The boom of a washing robot tilts on one level pin at the top of its mast.

From the boom's middle plane, the same on both sides:
- Mast lugs from 38 to 46 mm, with reamed 20 mm holes.
- Boom hub with polymer bushes of 20 mm bore, each carrying from 16 to 36 mm.
- An M8 screw with a 32 mm washer at each end keeps the pin in place. Nothing but screw and washer may stand outside the lugs.

Loads, with the lift actuator stalled and the jet's recoil sideways: up to 9.6 kN on one bush and 7.9 kN on the lug beside it. The boom tilts slowly through 100°.

The pin has to come out for service with hand tools, after years of slurry and washdown. 100 a year.

Slow tilting on polymer bushes asks for a smooth pin that doesn't rust, so it is turned from stainless 304 bar.

The 20 mm bores fix the diameter. I turn it to 19.97 mm, which slides through reamed lugs by hand and still comes out after years. The strength is there: the lug's 7.9 kN acts 16 mm from the middle of the bush. That is 126 Nm, or about 161 MPa in a 20 mm section. The bush sees 9,600 N on 20 × 20 mm, 24 MPa.

The pin is 92 mm long, flush with the lugs' outer faces. Each washer then covers pin and lug together and stops the pin from wandering either way, so it needs no head, groove or cross hole.

Both ends are tapped M8, 15 mm deep, and chamfered 1 mm to lead through the bushes. The pin is the same from either end and can't go in wrongly.

The model, in CadQuery:

```python
"""Pivot pin."""

import cadquery as cq

SLIP = 0.03
PITCH = {3: 0.5, 4: 0.7, 5: 0.8, 6: 1, 8: 1.25, 10: 1.5, 12: 1.75, 16: 2}
PIVOT_D = 20
MAST_LUG_Y = 38
MAST_LUG_T = 8


def tapped(body, face, d, depth):
    """A blind thread with its deeper core hole."""
    pitch = PITCH[d]
    core = round((d - pitch) * 10 + 0.01) / 10
    return (
        body.faces(face)
        .workplane(origin=(0, 0, 0))
        .cboreHole(core, d, depth, depth + 2 * pitch)
    )


def make_pivot_pin():
    half = MAST_LUG_Y + MAST_LUG_T
    pin = (
        cq.Workplane("XY")
        .circle((PIVOT_D - SLIP) / 2)
        .extrude(half, both=True)
        .faces("<Z or >Z")
        .edges()
        .chamfer(1)
    )
    for face in ("<Z", ">Z"):
        pin = tapped(pin, face, 8, 15)
    return pin


result = make_pivot_pin()
```
